On the flat side of a pipette's handle, a slide 10.4 mm wide moves 9 mm up and down over small gears. The cover encloses it and keeps it on the face. Heights run from the handle's lower end. The face is 19.4 mm wide there and 21.2 mm at 96.5 mm, where the slide must come out. The slide stands 4.7 mm off the face at 21 mm and 5.3 mm at the exit, or 5.4 mm there when it is pushed down, and at the exit it can push outward with up to 11 N. Each edge of the face has lugs 6 mm long starting at 17.5, 45.5 and 90.5 mm. Their noses reach to 2.75 mm inside the edge, 0.95 mm above the face. Pockets 2.6 mm wide and 2.4 mm deep end at 44 mm, centred 2.84 mm inside the edge there, and start again at 52 mm, centred 2.65 mm inside it. The cover goes on by hand without glue, is held in the palm and is wiped with ethanol; 20,000 are needed a year.

A long trough closed at its lower end and open at the top lets the slide out. It is moulded in PC-ABS with 1.4 mm walls, stiff in the palm but able to spread as it snaps on. The inside stands 5.7 mm off the face at the exit, 0.3 mm clear of the slide when it is pushed down.

Both long edges turn inward as lips 0.9 mm thick. They reach 3.2 mm in from the edge, so they catch 0.45 mm under the lugs' noses and resist the slide's outward push.

Lips alone would let the cover creep along the handle. Four tabs, 3 mm long, 0.8 mm thick and 1.2 mm deep, drop into the pockets on either side of the middle lugs, with 0.1 mm of play at the pocket ends. The snap sets their thickness: the lips must move out 0.45 mm to pass the noses, and at 1.1 mm thick the two lower tabs would bind, meeting the outer sides of their pockets after 0.42 mm. With 0.3 mm less on the outer side they have 0.72 mm of room, and the upper two, made alike, have 0.88 mm. The outside widens and deepens toward the top with the handle.

The model, in build123d:

```python
"""Side cover. x runs up the handle, whose lower end is at x = 106.5; its flat face is at y = -10.6, and the cover stands out toward -y."""

from build123d import *

DRAFT = 0.6
HANDLE_X, HANDLE_TOP_X, COVER_TOP_X = 106.5, 225, 203
HALF = (11.1, 12.2)
FACE_Y = -10.6
FACET = 1.4
COVER_Y, COVER_Z, COVER_WALL = -16.8, 6, 1.4
LUG_X, LUG_L = (124, 152, 197), 6  # away from the cover's closed end, where its lips can spread
CAP_X = 238.5


def outline(points, plane=Plane.XY):
    clockwise = sum((b[0] - a[0]) * (b[1] + a[1]) for a, b in zip(points, [*points[1:], points[0]])) > 0
    with BuildSketch(plane) as sketch:
        Polygon(*(points[::-1] if clockwise else points), align=None)
    return sketch.sketch


def mirrored(points):
    """A half outline and its mirror image across the first axis."""
    return [*points, *((u, -v) for u, v in reversed(points))]


def drafted(plane, points, deep, taper=DRAFT, both=False, mode=Mode.ADD):
    """Extrudes an outline from a plane, with draft; both: to each side of a parting."""
    with BuildPart() as prism:
        extrude(outline(points), deep, taper=taper)
        if both:
            mirror(about=Plane.XY)
    return add(plane.location * prism.part, mode=mode)


def block(plane, u0, u1, high, deep, v=0, **words):
    """A rectangular pad or pocket from u0 to u1."""
    drafted(plane, [(u0, v - high / 2), (u1, v - high / 2), (u1, v + high / 2), (u0, v + high / 2)], deep, **words)


def pad(plane, u, v, wide, high, deep, **words):
    """The same, about its middle."""
    block(plane, u - wide / 2, u + wide / 2, high, deep, v, **words)


def outward(y):
    return Plane((0, y, 0), x_dir=(1, 0, 0), z_dir=(0, -1, 0))


def inward(y):
    return Plane((0, y, 0), x_dir=(1, 0, 0), z_dir=(0, 1, 0))


CUT, KEEP = Mode.SUBTRACT, Mode.INTERSECT


def tapered(sizes, x):
    return sizes[0] + (sizes[1] - sizes[0]) * (x - HANDLE_X) / (HANDLE_TOP_X - HANDLE_X)


def seam_z(x):
    return tapered(HALF, x) - FACET


def cover_section(x, inset=0, lips=False):
    grow, s = seam_z(x) - seam_z(HANDLE_X), seam_z(x) - 1.18 * inset
    ridge = (COVER_Y + inset - grow, COVER_Z + grow - 0.5 * inset)
    rim = [(FACE_Y - 0.9, s - 0.53), (FACE_Y - 0.9, seam_z(x) - 3.2), (FACE_Y, seam_z(x) - 3.2)] if lips else [(FACE_Y, s)]
    return outline(mirrored([ridge, *rim]), Plane.YZ.offset(x))


with BuildPart() as cover:
    loft([cover_section(HANDLE_X, 0.4), cover_section(HANDLE_X + 0.8), cover_section(COVER_TOP_X)], ruled=True)
    block(outward(FACE_Y), HANDLE_X, CAP_X, 30, 8, taper=2, mode=KEEP)
    loft([cover_section(x, COVER_WALL, lips=True) for x in (HANDLE_X + COVER_WALL + 0.1, COVER_TOP_X)], ruled=True, mode=CUT)
    for x in (LUG_X[1] - 3.1, LUG_X[1] + LUG_L + 2.1):  # tabs in the handle's pockets keep it from sliding, and are thin enough to move out with the lips
        for side in (1, -1):
            pad(inward(FACE_Y), x, side * (seam_z(x) - 2.65), 3, 0.8, 1.2, taper=2)

result = cover.part
```
